Two upright posts keep a mower's deck from swinging while it is raised and lowered. Here is what one post has to meet, measured up from its lower end.

It stands in a socket on the deck, bored 20.05 mm and 25 mm deep, and an M10 bolt pulls it down from below. A fixed bush on the frame, bored 20.5 mm and 10 mm long, surrounds it. With the deck low, the bush lies 214 to 224 mm up the post; with the deck high, 84 to 94 mm. A washer and an M12 dome nut finish the top. With the deck high, the lower end is 241 mm above the ground, and nothing may stand above 650.

When the deck meets a stump, the bush pushes sideways with 630 N. The sliding surface is greased, exposed to rain and grit, and cannot be painted. 600 a year.

A sliding surface that cannot be painted and stands in the rain calls for stainless steel. I use bright 304 bar of 20 mm as drawn: it fits the socket and runs in the bush with 0.5 mm of play, so only the ends are machined.

The worst case is the deck at its lowest, with the bush 194 mm above the socket's rim: 630 × 194 = 122 N·m. With the bolt's hole in the middle, the bar sees about 160 MPa there. That is below the yield of 304, but not by much. A harder knock bends the post, and one bolt frees it.

The plain length is 293 mm. At the lowest deck position 69 mm still stand above the bush, and at the highest the nut is about 560 mm above the ground.

Below, an M10 thread is 24 mm deep. Above, a 16 mm stud carries the M12 thread, with a relief groove at its root so that the washer sits flat on the shoulder.

The part in FreeCAD (millimetres):

```python
"""Guide post."""

import math

import FreeCAD as App
import Part
from FreeCAD import Vector

LEAD_IN = 0.5
PITCH = {3: 0.5, 4: 0.7, 5: 0.8, 6: 1, 8: 1.25, 10: 1.5, 12: 1.75}  # ISO coarse threads
SHAFT_THREAD = 24
POST_D = 20
POST_L = 293
POST_STUD = 16
POST_RELIEF = (9.4, 3.5)


def disc(d, low, high):
    return Part.makeCylinder(d / 2, high - low, Vector(0, 0, low))


def countersink(d, z, way, size=LEAD_IN):
    """Lead-in at the mouth z of a bore on the axis that runs on toward way (1 or -1)."""
    return Part.makeCone(d / 2 + size, d / 2, size, Vector(0, 0, z), Vector(0, 0, way))


def blind_thread(part, d, depth, z, way):
    """Tapped hole on the axis, with the tap drill three pitches deeper and its point."""
    core, drilled = d - PITCH[d], depth + 3 * PITCH[d]
    mouth, axis = Vector(0, 0, z), Vector(0, 0, way)
    part = part.cut(Part.makeCylinder(d / 2, depth, mouth, axis))
    part = part.cut(Part.makeCylinder(core / 2, drilled, mouth, axis))
    part = part.cut(Part.makeCone(core / 2, 0, core / 2 / math.tan(math.radians(59)), Vector(0, 0, z + way * drilled), axis))
    return part.cut(countersink(d, z, way)).removeSplitter()


def rims(part, *places):
    """The circular edges about Z with these (diameter, z)."""
    circles = [e for e in part.Edges if isinstance(e.Curve, Part.Circle)]
    return [e for e in circles for d, z in places if abs(2 * e.Curve.Radius - d) < 1e-3 and (e.Curve.Center - Vector(0, 0, z)).Length < 1e-3]


def make_guide_post():
    post = disc(POST_D, 0, POST_L)
    post = post.fuse(disc(POST_RELIEF[0], POST_L, POST_L + POST_RELIEF[1]))
    post = post.fuse(disc(12, POST_L + POST_RELIEF[1], POST_L + POST_STUD)).removeSplitter()
    post = post.makeChamfer(1, rims(post, (POST_D, 0), (POST_D, POST_L), (12, POST_L + POST_STUD)))
    return blind_thread(post, 10, SHAFT_THREAD, 0, 1)


result = make_guide_post()
Part.show(result)
```
